- The surface that a 150 kg casualty lies on, on a stretcher frame that folds lengthwise.
- It lies over five 22 mm cross tubes, 387.3 mm apart; the middle one is the datum. An end bar of the same diameter lies 185.7 mm beyond each outer tube and 10.9 mm lower.
- Side links stand 230 mm from the centreline.
- Bearers grip the outer ends of the end bars and need at least 100 mm for each hand.
- Strap fittings stand on 10 mm spacers, 200 mm either side of the centreline, on the tubes at −387.3, 0 and +774.5. The sheet must be able to shift past them during folding.
- Allow 2.4 kN of pull at each end bar.
- Rain, mud and blood; it gets washed.
- 100 a year.

The bed must be strong along its length, fold with the frame and wash clean. Polyurethane-coated polyester fabric, 1 mm thick, does all three. It is cut hot, which seals the edges, and then sewn.

The flat width is 434 mm. Side skirts turn down between the tubes and bring it to 452 mm, 4 mm clear of the links on each side. They stop 17 mm short of the tubes' centres.

Each end wraps round its bar and returns under itself in a 28 mm lap. That gives room for two rows of stitching over 220 mm: 2,400 / 440 = 5.5 N/mm a row. Two bolt holes near the ends of each lap let bolts guard the seam.

The end panels narrow to 220 mm, which leaves 120 mm of bar free at each corner for a hand.

Slots of 64 × 12 mm let the sheet slide lengthwise past the strap spacers. The taper of the end panels starts 40 mm beyond the outer tubes, so that the slots at +774.5 keep 11 mm of cloth outside them. If it started at 20 mm, their outer corners would just break through the tapered edge, by 0.6 mm. That would leave a loose tongue of cloth, 11 mm wide, beside each slot, which could snag and tear.

The model, in build123d:

```python
"""Bed sheet. Each hem is stitched twice across its whole width (11 N a mm at 2.5 g); its two bolts only guard the ends of the seam.

The origin lies on top of the middle tube, 11 mm above its axis; z points up."""

import math
from build123d import *

HALF = 200  # end pivot to crossing of the long side links
OPEN = 14.5  # slope of the long links with the bed open
UPPER_TIP, LOWER_TIP = 186, 206  # centres of the short end links
M5_CLEAR = 5.5
TUBE_D = 22
BED_W, BED_T, BED_END_W, BED_TAPER = 434, 1, 220, (40, 100)  # width
SKIRT_R, SKIRT_L, SKIRT_GAP = 8, 28, 17
HEM_ANGLE, HEM_R, HEM_LAP, LAP_GAP = 30, 5, 28, 0.04  # sleeve round each end bar
BED_BOLT_Y, HEM_BOLT_Y, HEM_BOLT_AT = 200, 92, 56
STRAPPED_TUBES = (1, 2, 4)  # chest, hips and shins, counted from the head
BED_SLOT = (64, 12)
CELL = 2 * HALF * math.cos(math.radians(OPEN))
RISE = 2 * HALF * math.sin(math.radians(OPEN))
TIP_UP = (LOWER_TIP**2 - UPPER_TIP**2 + RISE**2) / (2 * RISE)
TIP_OUT = math.sqrt(LOWER_TIP**2 - TIP_UP**2)
TIP_DROOP = math.degrees(math.atan2(RISE - TIP_UP, TIP_OUT))


def polar(r, degrees):
    return (r * math.cos(math.radians(degrees)), r * math.sin(math.radians(degrees)))


def strip(plane, start, heading, steps, t):
    """Edge view of a sheet that lies to the left of a path. A step is a length, or (angle to the left, inner radius)."""
    p, a = Vector(*start), heading
    with BuildSketch(plane) as section:
        with BuildLine():
            Line(p, p + polar(t, a + 90))
            for step in steps:
                if isinstance(step, tuple):
                    turn, r = step[0], step[1] + t if step[0] > 0 else -step[1]
                    centre = p + polar(r, a + 90)
                    for radius in (r, r - t):
                        ThreePointArc(*[centre + polar(radius, a - 90 + turn * f) for f in (0, 0.5, 1)])
                    a += turn
                    p = centre + polar(r, a - 90)
                else:
                    for q in (p, p + polar(t, a + 90)):
                        Line(q, q + polar(step, a))
                    p = p + polar(step, a)
            Line(p, p + polar(t, a + 90))
        make_face()
    return section.sketch


def ramp(height, angle, radii):
    """The straight between two bends of that angle which gains that height; radii: the sum of theirs, on one face."""
    return (height - radii * (1 - math.cos(math.radians(angle)))) / math.sin(math.radians(angle))


BED_PATH = [2 * CELL, (-TIP_DROOP, TUBE_D / 2), UPPER_TIP, (-180 - HEM_ANGLE, TUBE_D / 2), ramp(TUBE_D - LAP_GAP, HEM_ANGLE, TUBE_D / 2 + HEM_R + BED_T), (HEM_ANGLE, HEM_R), HEM_LAP]
HEM_AT = Pos(2 * CELL, 0, -TUBE_D / 2) * Rot(0, TIP_DROOP, 0) * Pos(UPPER_TIP - HEM_BOLT_AT, 0)
BED_SLOTS = [((k - 2) * CELL, side * BED_BOLT_Y) for k in STRAPPED_TUBES for side in (-1, 1)]

with BuildPart() as sheet:
    extrude(strip(Plane.XZ, (0, 0), 0, BED_PATH, BED_T), BED_W / 2, dir=(0, 1, 0))
    with BuildSketch():  # the end panel narrows clear of the strap slots, and leaves the corners of the bar as handles, 120 wide
        Polygon((2 * CELL + BED_TAPER[0], BED_W / 2), (2 * CELL + BED_TAPER[1], BED_END_W / 2), (3 * CELL, BED_END_W / 2), (3 * CELL, BED_W / 2), align=None)
    extrude(amount=RISE, both=True, mode=Mode.SUBTRACT)
    for k in (0, 1):
        extrude(strip(Plane.YZ.offset((k + 0.5) * CELL), (BED_W / 2, 0), 0, [(-90, SKIRT_R), SKIRT_L], BED_T), CELL / 2 - SKIRT_GAP, both=True)
    with Locations(HEM_AT * Pos(0, HEM_BOLT_Y)):
        Hole(M5_CLEAR / 2)
    mirror(about=Plane.XZ)
    mirror(about=Plane.YZ)
    with BuildSketch():
        with Locations(*BED_SLOTS):
            SlotOverall(*BED_SLOT)
    extrude(amount=TUBE_D, both=True, mode=Mode.SUBTRACT)

result = sheet.part
```
